A gear in a telescopic fork turns on a ball bearing 6205, bore 25 mm, midway between two steel plates. Design the fixed axle that carries it.

The plates are 15 mm thick with 48 mm between them, 78 mm over their outer faces. Each has a 25 mm hole on the gear's axis. Loose spacers fill the room between the bearing and the plates, with 0.8 mm of end play in all. The gear is held in place while the axle is pushed through from one side, and from the other side a fitter can reach it with an M10 bolt and a washer of 36 mm diameter. Once tight, the axle must sit fast without pinching the bearing.

If one fork jams, the gear presses on the axle with up to 9.4 kN. Eighty are needed a year.

Pushed in from one side and bolted from the other, the axle needs a head at one end and a thread at the other.

The shank is 24.98 mm, a sliding fit through both plates and the bearing. It is loaded in the middle and held at the plates, 63 mm apart at mid-thickness. The moment is 9.4 kN × 63 / 4 = 148 N m, and the stress about 97 MPa. C45 takes that without hardening, and nothing turns on the shank itself.

The head is 35 mm across and 4 mm thick. Below it the shank is 77.6 mm long, 0.4 mm less than the plates measure outside. The washer therefore meets the plate first and holds the axle fast. It can draw the plates in by only 0.4 mm, half the spacers' play, so the bearing isn't pinched.

The end has a 1 mm chamfer to find the holes, and an M10 thread 20 mm deep. The pin is turned from bar and blackened.

CAD program (CadQuery, mm):

```python
"""Idler pin."""

import math
import cadquery as cq

PITCH = {3: 0.5, 4: 0.7, 5: 0.8, 6: 1, 8: 1.25, 10: 1.5, 12: 1.75, 16: 2, 20: 2.5, 24: 3}
DRILL_POINT = 118
SHAFT_D = 25
BASE_T = 15
BASE_Y = 24


def turned(*profile):
    """A solid of revolution about z from (diameter, z) corners."""
    return (
        cq.Workplane("XZ")
        .polyline([(d / 2, z) for d, z in profile])
        .close()
        .revolve(360, (0, 0), (0, 1))
    )


def core(size):
    return round(size - PITCH[size] + 0.001, 1)


def tapped(top, size, depth):
    """Blind threads, with the core hole three pitches deeper."""
    drill = core(size)
    bottom = top - depth - 3 * PITCH[size]
    tip = bottom - drill / 2 / math.tan(math.radians(DRILL_POINT / 2))
    return turned((0, top), (size, top), (size, top - depth), (drill, top - depth), (drill, bottom), (0, tip))


size = 2 * (BASE_Y + BASE_T) - 0.4
pin = turned((0, -4), (33, -4), (35, -3), (35, 0), (SHAFT_D - 0.02, 0), (SHAFT_D - 0.02, size - 1), (SHAFT_D - 2.02, size), (0, size))
pin = pin.cut(tapped(size, 10, 20))

result = pin
```
